Please design the trough that guides a drone's slide-in battery pack; 200,000 a year. Datum: centre line, x rearward from the pack's nose, z up from its underside.

- Pack: 62 × 26 × 14 mm, tapering to 25.7 wide at its underside, lower edges bevelled 1.8 mm. It must refuse to enter upside down. A barb below, 11 wide and 0.7 deep, has its square rear face at x 58.4.
- Circuit board: underside at z 15.8, 22 wide, needs backing just ahead of the nose against 3.5 N.
- Two leaf springs, 4 × 0.4 mm: x 30.6 to 55.2, backs at y ±14.5, z −6.2 to −2.2. Their ends push inward, 9 N front, 14 N rear.
- Two more end at x −1.3, y ±12.5, z 12.8 to 16.8, pushing inward 14 N.
- Shell: carries you at z −1.15; 1 mm ribs at x 21 and 47 reach down to z 3.5; rails at z 14.2 keep the pack down.
- Four 0.65 mm wires run below, at y ±7.6.

The cell gets warm.

One ABS moulding can guide the pack, seat the springs and tidy the wires. The floor is 1.1 mm thick and the sides are low, about 5.5 mm above the pack's underside, with notches for the shell's ribs. The pack has about 0.2 mm of play a side, and the mouth flares by about 0.5 mm a side so that it finds its way in. Near the mouth, two corner keys match the pack's bevels; square corners meet them and stop. The barb drops into a hole and catches on the 2.1 mm bar behind it.

The front wall rises to the board and backs it. Under the floor, a cross rib ties each pair of opposite leaf ends together, so their inward pushes cancel instead of bending the trough. The leaves' ends lie in open slots and can slide as they bend. Small forks hold the wires, and a 24 × 10 mm window between them lets heat out. A fork's gap is 0.55 mm, narrower than one 0.65 mm wire, so that it pinches two wires one above the other; the forks' 1.8 mm depth has room for both. A gap of 1.4 mm wouldn't grip, as two wires side by side take only 1.3.

CAD program (build123d, mm):

```python
"""Battery bay. A trough that guides the pack and keeps the leads out of its way. Its front wall backs the flight board, and it seats the leaves of the detents.
Drawn in the drone's own frame: the pack's nose is at x -17, its underside at z 25.5."""

from math import atan2, cos, radians, sin, tan
from build123d import *

WALL, RIB = 1.1, 1
DRAFT = 0.7
SHUT_DRAFT = 3  # edges along which the mould's halves shut on each other
CORNER_R = 0.55
GATE_W, GATE_ROOM = 4, 0.5  # the widest gate, and the room left round a gate's vestige
PLAY = 0.1  # a side, between mouldings that move
ROOT_STEP = 0.7
BARREL_D = 13
BAND_H = 2.4
CLICK_T, CLICK_W, CLICK_LEGS, CLICK_SEAT = 0.4, 4, (-14.4, 10.2), 1.2  # of a leaf spring: its ends from its own nose, the bend that presses on an arm's hinge, and how much of each lies on its seat
CLICK_R, CLICK_FLANK, CLICK_PRELOAD = 0.6, 55, 0.4
CLICK_DEPTH = (2 * CLICK_R + CLICK_T) * (1 - cos(radians(CLICK_FLANK))) + CLICK_T * sin(radians(CLICK_FLANK))
CLICK_BACK = BARREL_D / 2 - CLICK_PRELOAD + CLICK_DEPTH + CLICK_T  # from the hinge to the seats
FRONT = dict(hinge=(-28.5, 20), length=76.5, rim=46.6, drop=4.4, open=120, folded=3, step=(22, 31), ramp=(21.5, 28, 43), knee=10.1, jamb=9.5)
REAR = dict(hinge=(28, 22), length=78, rim=23.2, drop=0, open=60, folded=180, step=(17, 21), ramp=(18, 26, 44), knee=11.3, jamb=6.8)
TAIL_X = 45
KEEPERS = [(4, 8), (30, TAIL_X - 0.6)]  # rails over the pack, from and to; the rib at the front of each locates the bay
PILLAR_X = -9.5
PACK_FRONT, PACK_Y, PACK_Z, PACK_TOP, PACK_WALL, PACK_PLAY = -17, 13, 25.5, 39.5, 1, 0.2
PACK_KEY = 1.8  # its lower edges are bevelled, so that it goes in one way up only
CATCH_X = 41.5
LATCH_ROOT = 31
BARB_W = 11
BAY_T, BAY_Y, BAY_REAR, BAY_RIM, BAY_NOTCH = WALL, 14.4, 43.6, 31, 29
BAY_FLOOR = PACK_Z - 0.05
BAY_Z = BAY_FLOOR - BAY_T
LANE_Y, CLIP_XS = 7.6, (-14, 4)  # the rear motors' leads run under the bay's floor
CLIP_GAP = 0.55  # between a fork's prongs; narrower than one lead of 0.65
BOARD_T = 1
BOARD_Z = 41.3
BOARD_Y = 11


def root_top(arm):
    return arm["rim"] - arm["drop"] - ROOT_STEP


def click_place(arm):
    """The x of a leaf's two ends, the y of its back, and the z of its lower edge."""
    x, y = arm["hinge"]
    return x + CLICK_LEGS[0], x + CLICK_LEGS[1], y - CLICK_BACK, root_top(arm) - (BAND_H + CLICK_W) / 2


def both_sides(half):
    """A closed outline from its half on the +y side, given from nose to tail."""
    return [(x, -y, *r) for x, y, *r in half] + half[::-1]


def one_side(points, side):
    return [(x, side * y, *r) for x, y, *r in points]


def oblong(x0, x1, y0, y1, r=0):
    return [(x0, y0, r), (x1, y0, r), (x1, y1, r), (x0, y1, r)]


def outline(points, z=0, inset=0):
    """A closed wire through corners (x, y) or (x, y, radius), drawn in by inset."""
    spots = [Vector(p[0], p[1], z) for p in points]
    sense = 1 if sum(a.cross(b).Z for a, b in zip(spots, spots[1:] + spots[:1])) > 0 else -1
    corners = []
    for k, p in enumerate(points):
        a, b = (spots[k] - spots[k - 1]).normalized(), (spots[(k + 1) % len(spots)] - spots[k]).normalized()
        turn = atan2(a.cross(b).Z, a.dot(b))
        tip = spots[k] + Vector(0, 0, sense).cross(a + b) * (inset / (1 + a.dot(b)))
        r = max(p[2] - inset * (1 if turn * sense > 0 else -1), 0.2) if len(p) > 2 and p[2] else 0
        cut = r * tan(abs(turn) / 2)
        corners.append((tip - a * cut, tip + (b - a).normalized() * (r / cos(turn / 2) - r), tip + b * cut) if r else (tip,))
    edges = []
    for corner, following in zip(corners, corners[1:] + corners[:1]):
        edges += [Edge.make_three_point_arc(*corner)] if len(corner) > 1 else []
        edges.append(Edge.make_line(corner[-1], following[0]))
    return Wire(edges)


def drafted(points, z0, z1, draft=DRAFT, inset=0):
    """A prism that has this outline at z0 and narrows towards z1."""
    return Solid.make_loft([outline(points, z0, inset), outline(points, z1, inset + abs(z1 - z0) * tan(radians(draft)))], ruled=True)


def across(profile, y0, y1):
    """A side profile (x, z), extruded from y0 to y1."""
    return Solid.extrude(Plane.XZ.offset(-y0) * Face(outline(profile)), (0, y1 - y0, 0))


def along(section, x0, x1):
    """A cross-section (y, z), extruded from x0 to x1."""
    return Solid.extrude(Plane.YZ.offset(x0) * Face(outline(section)), (x1 - x0, 0, 0))


def eased(room, end, radius=CORNER_R):
    """A room with a fillet round its floor (end 0) or its ceiling (end -1)."""
    return room.fillet(radius, room.faces().sort_by(Axis.Z)[end].edges())


def gate_notch(x0, x1, z):
    """Room for a neighbour's gate vestige, in the middle of a wall's upper edge."""
    return drafted(oblong(x0, x1, -GATE_W / 2 - GATE_ROOM, GATE_W / 2 + GATE_ROOM), z, z + 6, -SHUT_DRAFT)


LID_Z = PACK_TOP - PACK_WALL


def pack_bevels(grow=0, x0=PACK_FRONT - 1, x1=TAIL_X + 1):
    """What the pack's two lower edges lack."""
    size = PACK_KEY + 1.4 * grow
    corner = [(PACK_Y - size - 0.4, PACK_Z - 0.4), (PACK_Y + 0.5, PACK_Z - 0.4), (PACK_Y + 0.5, PACK_Z + size + 0.5)]
    return [along([(side * y, z) for y, z in corner], x0, x1) for side in (-1, 1)]


front, inner, draft = PACK_FRONT - 1.35, PACK_Y + 0.05, 0.55
with BuildPart() as bay:
    add(drafted(oblong(front, BAY_REAR, -BAY_Y, BAY_Y), BAY_Z, BOARD_Z + BOARD_T - PLAY, draft))
    mouth = [(PACK_FRONT + 0.05, inner, 0.7), (BAY_REAR - 1.2, inner, 2), (BAY_REAR + 1.8, inner + 1.4, 0.7)]
    add(eased(drafted(both_sides(mouth), BAY_FLOOR, 45, -draft), 0), mode=Mode.SUBTRACT)
    add(gate_notch(front - 1, PACK_FRONT + 1, LID_Z - 1.5), mode=Mode.SUBTRACT)  # clears the gates on the pack's nose
    add(across([(PACK_FRONT + 0.5, 45), (PACK_FRONT + 0.7, PACK_TOP), (PILLAR_X, BAY_RIM), (50, BAY_RIM), (50, 45)], -20, 20), mode=Mode.SUBTRACT)
    add(drafted(oblong(front - 1, PACK_FRONT + 1, -BOARD_Y - PLAY, BOARD_Y + PLAY), BOARD_Z, 45, -3), mode=Mode.SUBTRACT)
    add([drafted(oblong(x - 0.06, x + RIB + 0.06, -20, 20), BAY_NOTCH, BAY_RIM + 1, -2) for x, _ in KEEPERS], mode=Mode.SUBTRACT)
    add(pack_bevels(-PACK_PLAY, LATCH_ROOT + 1, BAY_REAR - 0.4))
    with BuildSketch(Plane.XY.offset(BAY_Z)):
        with Locations((CATCH_X, 0)):  # the latch's barb drops in here
            Rectangle(3.4, BARB_W + 1, align=(Align.MAX, Align.CENTER))
        with Locations((sum(CLIP_XS) / 2 + 2, 0)):  # a window between the leads lets the cell's heat out
            RectangleRounded(24, 2 * LANE_Y - 5.2, 2)
    extrude(amount=BAY_T, mode=Mode.SUBTRACT)
    _, end, back, low = click_place(FRONT)
    add([drafted(one_side(oblong(end - CLICK_SEAT, end + 0.5, BOARD_Y + 0.15, back), side), low + CLICK_W - 0.2, BAY_Z, -draft) for side in (-1, 1)])
    *ends, back, low = click_place(REAR)
    for end, way in zip(ends, (-1, 1)):  # a cross rib behind each pair of the rear leaves' ends, with a slot for each
        rib = lambda u0, u1, y0, y1, z=low - PLAY: drafted(oblong(*sorted((end + way * u0, end + way * u1)), y0, y1), z, BAY_Z, -draft)
        arch = along([(-back + 1.5, low - 1), (back - 1.5, low - 1), (back - 5, BAY_Z - 2.5), (5 - back, BAY_Z - 2.5)], end - 2, end + 2)
        add(rib(PLAY, PLAY + WALL, -back - 2.2, back + 2.2).cut(arch))
        for side in (-1, 1):
            add(rib(-CLICK_SEAT, 2.6, *sorted((side * (back - 1.3), side * back))))
            add(rib(-CLICK_SEAT, 0.5, *sorted((side * (back + 1.1), side * (back + 2.2)))))
            add(rib(-CLICK_SEAT + 0.1, 0.5, *sorted((side * (back - 0.5), side * (back + 1.5))), low + CLICK_W + 0.05))
            add(drafted(one_side(oblong(end - 2.7, end + 2.7, BAY_Y - 0.6, back + 2.3), side), BAY_Z, BAY_FLOOR, draft))
    for x in CLIP_XS:  # forks that pinch each pair of leads, one above the other
        add([drafted(oblong(x, x + 2, y - RIB / 2, y + RIB / 2), BAY_Z - 1.8, BAY_Z, -draft) for lane in (-LANE_Y, LANE_Y) for y in (lane - (CLIP_GAP + RIB) / 2, lane + (CLIP_GAP + RIB) / 2)])

result = bay.part
```
